A driverless warehouse carrier needs a black lower cover at each end, 240 a year. It surrounds a laser scanner and takes light knocks. Datum: vehicle centre at floor level, x towards this end, z up.

- Outline at z = 40: end flat at x = 504, bowed R650 beside that, corners R76, sides y = ±283.
- Corner rims fill the space below z = 64.5 beyond y = ±78.5.
- The upper cover's edge, seen from the side, is an arc of R182.5 about x = 459, z = 0. Leave a fine seam.
- Scanner: body 60 square at (462, 0), top at z = 119, head up to 156. It needs at least 180° of free view.
- A separate roof plate lies on this part at z = 163, from x = 368 outwards.
- Two M8 posts at (380, ±95) end at z = 160; their clamping sleeves are 11 in diameter.
- Two M18 distance sensors face outwards at y = ±56, z = 77.

At 240 a year, a cover over half a metre wide suits vacuum forming in black ABS, with the edges and openings routed afterwards. The wall is 3 mm as formed. The draw nearly doubles the sheet's area, so the sheet starts at about 6 mm.

The tool must pull straight off, so the walls lean in by 1° and the part is a plain step without an undercut. A roof over the scanner slot would lock the part onto its tool, so it has to stay a separate plate. The lower tread, at z = 117, is the slot's floor. The slot's back rises at about x = 395, which gives the scanner some 205° of view.

The upper tread, at z = 163, carries the roof plate. Its underside rests on the posts at 160. The post holes are 11.2 across, so the sleeves pass through and take the screws' preload instead of the ABS.

The scanner's window is 65 square, 2.5 mm clear all round. A tongue 156 wide runs down between the corner rims, and the two 18.5 mm sensor holes lie just above it. The side edge follows R182, half a millimetre inside the upper cover.

The model, in build123d:

```python
"""Fascia."""

import math
from functools import cache
from build123d import *

SIDES = (-1, 1)
UP = (0, 0, 1)
HANGING = (Align.CENTER, Align.CENTER, Align.MAX)


def tan(angle):
    return math.tan(math.radians(angle))


HALF_L, HALF_W, SKIRT_Z, ROOF_Z = 504, 283, 40, 252
OVERHANG, NOSE_X = 11, 508  # the upper cover and the roof plate bow out beyond the fascia; their flat middle
WALL = 3  # ABS as formed
DRAFT = 1  # lets the part leave its tool
BOW_R = 650
BOW_APEX = 508
CORNER_R = 76
NOSE_BLEND_R = 60
PAD_HALF_W = 90
BAND_Z, BAND_X, BAND_R = 182, 459, 182  # top of the black band, and the arc in which it sweeps down
RIM_Z, TONGUE_HALF_W = 65, 78
BAND_FOOT_X = BAND_X - math.sqrt(BAND_R**2 - (RIM_Z - BAND_Z + BAND_R) ** 2)
SLOT_X, SLOT_Z0, SLOT_Z1, SLOT_R = 395, 117, 163, 4
LEDGE_X, LEDGE_HALF_W = 368, 262  # the fascia's top, under the roof plate
SONAR_Y, SONAR_Z, SONAR_HOLE = 56, 77, 18.5
SCANNER_X = 462
SCANNER_WINDOW = 65
POST_AT = (380, 95)
POST_HOLE = 11.2


def at(origin, z_dir=UP, x_dir=None):
    """A place whose own z points along z_dir."""
    return Plane(origin, x_dir or ((0, 1, 0) if abs(z_dir[0]) > 0.9 else (1, 0, 0)), z_dir).location


def block(xs, ys, zs, mode=Mode.ADD):
    with Locations((sum(xs) / 2, sum(ys) / 2, sum(zs) / 2)):
        Box(abs(xs[1] - xs[0]), abs(ys[1] - ys[0]), abs(zs[1] - zs[0]), mode=mode)


def bored(places, d, depth):
    """Flat-bottomed holes that run against each place's z."""
    with Locations(*places):
        Cylinder(d / 2, depth, align=HANGING, mode=Mode.SUBTRACT)


def rounded_outline(*corners):
    """A sketch through (x, y, corner radius) points."""
    with BuildSketch() as outline:
        Polygon(*[c[:2] for c in corners], align=None)
        for x, y, radius in corners:
            if radius:
                fillet(outline.vertices().sort_by_distance((x, y, 0))[0], radius)
    return outline.sketch


def plan(inset, back, upper=False):
    """One end of the body seen from above, from x = back to the nose; upper: above the scanner slot."""
    apex, flat = (BOW_APEX + OVERHANG, NOSE_X) if upper else (BOW_APEX, HALF_L)
    with BuildSketch() as outline:
        with Locations((apex - BOW_R, 0)):
            Circle(BOW_R - inset)
        with Locations((back, 0)):
            Rectangle(flat - inset - back, 2 * (HALF_W - inset), align=(Align.MIN, Align.CENTER), mode=Mode.INTERSECT)
        fillet([v for v in outline.vertices() if v.X > back + 1 and abs(v.Y) > 2 * PAD_HALF_W], CORNER_R - inset)
        fillet([v for v in outline.vertices() if v.X > back + 1 and abs(v.Y) < 2 * PAD_HALF_W], NOSE_BLEND_R - inset)
    return outline.sketch


def lean(z):
    """How far the drafted walls stand in at height z."""
    return (z - SKIRT_Z) * tan(DRAFT)


def tub(inset, z0, back, upper=False):
    with BuildPart() as body:
        extrude(Plane.XY.offset(z0) * plan(inset + lean(z0), back, upper), amount=ROOF_Z + 20 - z0, taper=DRAFT)
    return body.part


def across(sketch):
    """A side-view sketch carried right through the body."""
    with BuildPart() as body:
        extrude(Plane.XZ * sketch, amount=HALF_W + 50, both=True)
    return body.part


def band(grow):
    """The black zone seen from the side."""
    with BuildSketch() as zone:
        with Locations((BAND_X, BAND_Z - BAND_R)):
            Circle(BAND_R + grow)
        with Locations((BAND_X, 0)):
            Rectangle(BAND_R, BAND_Z + grow, align=(Align.MIN, Align.MIN))
        with Locations((BAND_FOOT_X - grow, 0)):
            Rectangle(2 * BAND_R, ROOF_Z, align=(Align.MIN, Align.MIN), mode=Mode.INTERSECT)
    return zone.sketch


@cache
def fascia_body(inset, z0, back):
    """The stepped solid whose lower tread is the floor of the scanner slot."""
    far, edge_r = HALF_L + 50, SLOT_R - inset
    side = rounded_outline((back - 50, z0 - 50, 0), (far, z0 - 50, 0), (far, SLOT_Z0 - inset, 0), (SLOT_X + 2 - inset, SLOT_Z0 - inset, 2 + inset),
                           (SLOT_X - inset, SLOT_Z1 - inset, edge_r + 1), (back - 50, SLOT_Z1 - inset, 0))
    with BuildPart() as body:
        add(tub(inset, z0, back))
        add(across(side), mode=Mode.INTERSECT)
        fillet([e for e in body.edges() if e.bounding_box().min.Z > SLOT_Z0 - 10 and e.bounding_box().size.Y < HALF_W], edge_r)
    return body.part


SONAR_PLACES = [at((HALF_L - lean(SONAR_Z), j * SONAR_Y, SONAR_Z), (1, 0, tan(DRAFT))) for j in SIDES]

with BuildPart() as fascia:
    add(fascia_body(0, SKIRT_Z, 260))
    add(fascia_body(WALL, SKIRT_Z - 5, 250), mode=Mode.SUBTRACT)
    with BuildPart(mode=Mode.INTERSECT):
        add(across(band(0)))
        block((LEDGE_X, SLOT_X), (-LEDGE_HALF_W, LEDGE_HALF_W), (SLOT_Z0, BAND_Z))
    for j in SIDES:
        block((0, HALF_L + 5), (j * TONGUE_HALF_W, j * (HALF_W + 5)), (0, RIM_Z), Mode.SUBTRACT)
    with BuildSketch(Plane.XY.offset(SLOT_Z0 - 10)):
        with Locations((SCANNER_X, 0)):
            RectangleRounded(SCANNER_WINDOW, SCANNER_WINDOW, 4)
    extrude(amount=20, mode=Mode.SUBTRACT)
    bored([(POST_AT[0], j * POST_AT[1], SLOT_Z1) for j in SIDES], POST_HOLE, WALL + 1)
    bored([place * Location((0, 0, 1)) for place in SONAR_PLACES], SONAR_HOLE, WALL + 2)

result = fascia.part
```
